A 26 kg battery stands on the base plate of a cleaning robot and has to stay there when the robot runs into something. This part holds it down.

1. The battery is 320 mm wide across the robot, 175 mm long and 290 mm high. Its two terminals stand 10 mm above that, 120 mm to each side of its middle and 30 mm behind its front edge.
2. The base plate has an M6 thread 182 mm to each side of the battery's middle, 100 mm behind its front edge.
3. A low stop on the plate keeps the battery's front foot from sliding.
4. A 6 mm foam pad lies on top and should be squeezed to 4 mm.
5. Worst load: a stop at 2 g while driving forward, with the battery's weight 145 mm up and in the middle of its length.
6. The battery must come out after two screws.
7. 300 a year.

At 2 g the battery tips over its front edge. The strap has to hold (510 N × 0.145 − 255 N × 0.0875) / 0.1 = 520 N, or 260 N at each screw.

A hoop over the top does that with two screws. I bend it from S235 flat bar, 35 × 3 mm. As a sheet part its long legs would strike the press brake's ram at the last bend; bar on a bender has no such trouble. It is drilled after bending, so the holes are true to the feet, and then coated.

Where a foot meets its leg, 20 mm from the screw, the bar sees 260 × 20 / (35 × 3² / 6) = 99 MPa, under half of yield. The long top is worse off. If the pad presses evenly, the top's middle sees 520 × 323 / 8 = 21 000 N mm, less some 8700 that the legs take up at the corners: 12 300 / (35 × 3² / 6) = 234 MPa, right at yield. It still holds the battery: to fold, it would have to yield in the middle and at both corners, which takes about 900 N. But it will bow under the same knock and may stay bent; how far is to be tested.

The legs stand 0.5 mm off the battery at each side, so the hoop slips over. Its top lies 294 mm above the plate, which squeezes the pad by 2 mm. The pad takes up the tolerance in the battery's height, and the battery can't rattle.

The hoop passes 43 mm behind the terminals, and is long enough to short them if it tips forward while it is lifted off. So I ask the battery's designer for a push-on rubber cap for each terminal, tethered to the battery, with 2 mm walls and room for a post 18 mm across and 10 mm high. It stays 41 mm clear of the hoop. The battery's leads cross above the hoop and come off first. Each terminal is capped as soon as its lead is off, and only then are the strap's screws undone.

The model, in OpenSCAD:

```openscad
// Battery strap. Flat bar; its top presses a foam pad onto the battery.
//
// x forward, y to the left, z up from the floor. The base plate's top is at z = 241, the battery's middle at y = 0 and its front edge at x = 435.

$fn = 96;

RIGHT = -1;
LEFT = 1;
SIDES = [RIGHT, LEFT];
PLATE_Z = 235;
PLATE_T = 6;
BASE_Z = PLATE_Z + PLATE_T;
PANEL_T = 3;
BATTERY = [175, 320, 290];
STRAP_X = 335;
STRAP_W = 35;
BATTERY_PLAY = 0.5;
PAD_ROOM = 4;

function unit(v) = v / norm(v);
function left_of(v) = [-v[1], v[0]];
function reversed(list) = [for (k = [len(list) - 1 : -1 : 0]) list[k]];

// The arc at corner k of a path, way to the left of the path's middle.
function bend(points, k, radius, way) =
    let (
        a = unit(points[k] - points[k - 1]),
        b = unit(points[k + 1] - points[k]),
        turn = atan2(cross(a, b), a * b),
        s = sign(turn),
        back = radius * tan(abs(turn) / 2),
        centre = points[k] - a * back + left_of(a) * s * radius,
        spoke = -s * left_of(a),
        from = atan2(spoke[1], spoke[0]),
        steps = ceil($fn * abs(turn) / 360)
    )
    [for (i = [0 : steps])
        let (angle = from + turn * i / steps)
        centre + (radius - s * way) * [cos(angle), sin(angle)]];

// One side of a bent sheet, way to the left of its middle.
function side(points, radius, way) =
    let (n = len(points) - 1)
    concat(
        [points[0] + left_of(unit(points[1] - points[0])) * way],
        [for (k = [1 : n - 1]) each bend(points, k, radius, way)],
        [points[n] + left_of(unit(points[n] - points[n - 1])) * way]
    );

// The section of a bent sheet whose middle runs through the points.
module folded(points, t) {
    radius = t + t / 2;
    polygon(concat(side(points, radius, t / 2), reversed(side(points, radius, -t / 2))));
}

// Cuts go down from z = 0.
module drill(d, depth, above = 1) {
    translate([0, 0, -depth])
        cylinder(d = d, h = depth + above);
}

STRAP_BOLTS = [for (s = SIDES) [STRAP_X, s * (BATTERY[1] / 2 + 22)]];

// The middle of the battery strap's section, in y and z.
function strap_corners() =
    let (
        y = (BATTERY[1] + PANEL_T) / 2 + BATTERY_PLAY,
        top = BASE_Z + BATTERY[2] + PAD_ROOM + PANEL_T / 2,
        foot = BASE_Z + PANEL_T / 2
    )
    [[-y - 29, foot], [-y, foot], [-y, top], [y, top], [y, foot], [y + 29, foot]];

module strap() {
    difference() {
        translate([STRAP_X - STRAP_W / 2, 0, 0])
            rotate([90, 0, 90])
                linear_extrude(STRAP_W)
                    folded(strap_corners(), PANEL_T);
        for (p = STRAP_BOLTS)
            translate([p[0], p[1], BASE_Z + PANEL_T])
                drill(6.6, 4);
    }
}

strap();
```
